- One of two front legs on which a 10 g flapping bird stands, lands and takes off; a skid behind is the third support.
- Datum: the axis of the leg's upright socket, at the top of its hole.
- Socket: 0.45 mm hole, 3.05 mm deep. Above it a fork 1.3 mm high, with a 0.46 mm slot, runs sideways and can stop the leg turning.
- The floor is 40.7 mm below. The centre of mass lies 18.8 mm aft of the socket, the skid's foot 63.8 mm aft.
- The wing tips sweep down to 4.6 mm above the floor, so the leg may settle 4 mm at most.
- Standing load: about 0.03 N; landings are harder.
- The foot must slide on floors and not dig in.
- 20,000 a year.

Wire does everything here: it is light, it springs, and it plugs straight into the socket. I use 0.4 mm stainless spring wire, bent in one piece, and glue it into the hole, which is 0.05 mm wider and would otherwise let it lift out.

From the hole it rises 1.1 mm, turns sideways through the fork, which keeps it from swivelling, and runs out to a coil of 2.2 mm mean radius. The coil makes a full turn and 68 degrees more, so extra wire length takes up a landing before the socket does. A straight shin of 29 mm then slopes down and out to a knee.

From the knee the wire runs forward to the foot, 12.5 mm ahead of the socket and 27 mm outboard. That is about 31 mm ahead of the centre of mass, so the weight rests safely between feet and skid. The toe turns up 1.5 mm to slide.

I estimate 3.5 mm of settling under the bird's weight. That is close to the 4 allowed and has to be tested.

The part in FreeCAD (millimetres):

```python
"""Left leg. X runs aft from the wing roots, Y to the bird's right, Z up from the motor's axis; the brief's datum lies at (8.2, -5.6, -4.3)."""

from math import cos, radians, sin, tan
import FreeCAD as App
import Part
from FreeCAD import Vector

AXIS_HEIGHT = 45  # motor axis over the floor, on which the two feet and the tail skid stand
THIN_WALL = 0.65
FLOOR_Z = -8
FLOOR_TOP = FLOOR_Z + THIN_WALL
LEG_X = 8.2
LEG_Y = 5.6
WIRE_BEND_R = 0.9
LEG_D, LEG_TOP, LEG_COIL_Y, LEG_COIL_R, LEG_SPLAY, LEG_COIL_PITCH = 0.4, -3.2, 13, 2.2, 68, 0.42
SHIN_L, LEG_FOOT, LEG_TOE = 29, (-13, 7), (-2.5, 1.2, 1.5)


def tangent_arc(start, tangent, end):
    """An arc that leaves start along the tangent and stops at end."""
    chord = end - start
    bulge = (tangent - chord * (tangent.dot(chord) / chord.dot(chord))).normalize()
    height = chord.Length / 2 * tan(tangent.getAngle(chord) / 2)
    return Part.Arc(start, (start + end) * 0.5 + bulge * height, end).toShape()


def coil(plane, radius, angle, pitch):
    """A coil that leaves the plane's origin along its X, bends toward its Y and climbs along its Z."""
    halves, rest = divmod(round(angle), 180)
    ends = [Vector(0, 2 * radius * (k % 2), pitch * angle / 360 * k / halves) for k in range(halves + 1)]
    if rest:
        ends.append(ends[-1] + Vector(radius * sin(radians(rest)), radius * (1 - cos(radians(rest))), 0) * (-1) ** halves)
    ends = [plane.multVec(end) for end in ends]
    x_dir = plane.Rotation.multVec(Vector(1, 0, 0))
    return [tangent_arc(a, x_dir * (-1) ** k, b) for k, (a, b) in enumerate(zip(ends, ends[1:]))]


def bent_line(*corners):
    """Straights and bends of a wire, in order."""
    corners, edges = [Vector(c) for c in corners], []
    start = corners[0]
    for corner, after in zip(corners[1:], corners[2:]):
        into, out = (corner - start).normalize(), (after - corner).normalize()
        setback = WIRE_BEND_R * tan(into.getAngle(out) / 2)
        bend_start, bend_end = corner - into * setback, corner + out * setback
        edges += [Part.makeLine(start, bend_start), tangent_arc(bend_start, into, bend_end)]
        start = bend_end
    return edges + [Part.makeLine(start, corners[-1])]


def leg_path(side):
    """Up from its socket, out to a coil, and down by a knee to the foot."""
    hip = Vector(LEG_X, side * LEG_COIL_Y, LEG_TOP)
    plane = App.Placement(hip, App.Rotation(Vector(0, side, 0), Vector(0, 0, -1), Vector(-side, 0, 0), "ZXY"))
    turns = coil(plane, LEG_COIL_R, 360 + LEG_SPLAY, -side * LEG_COIL_PITCH)
    last = turns[-1]
    coil_end = last.valueAt(last.LastParameter)
    knee = coil_end + last.tangentAt(last.LastParameter) * SHIN_L
    ball = Vector(knee.x + LEG_FOOT[0], knee.y + side * LEG_FOOT[1], -AXIS_HEIGHT)
    toe = ball + Vector(LEG_TOE[0], side * LEG_TOE[1], LEG_TOE[2])
    return bent_line((LEG_X, side * LEG_Y, FLOOR_TOP), (LEG_X, side * LEG_Y, LEG_TOP), hip) + turns + bent_line(coil_end, knee, ball, toe)


path = leg_path(-1)
diameter = LEG_D

start = path[0].valueAt(path[0].FirstParameter)
direction = path[0].tangentAt(path[0].FirstParameter)
profile = Part.Wire([Part.makeCircle(diameter / 2, start, direction)])
wire = Part.Wire(path).makePipeShell([profile], True, False)

result = wire
Part.show(result)
```
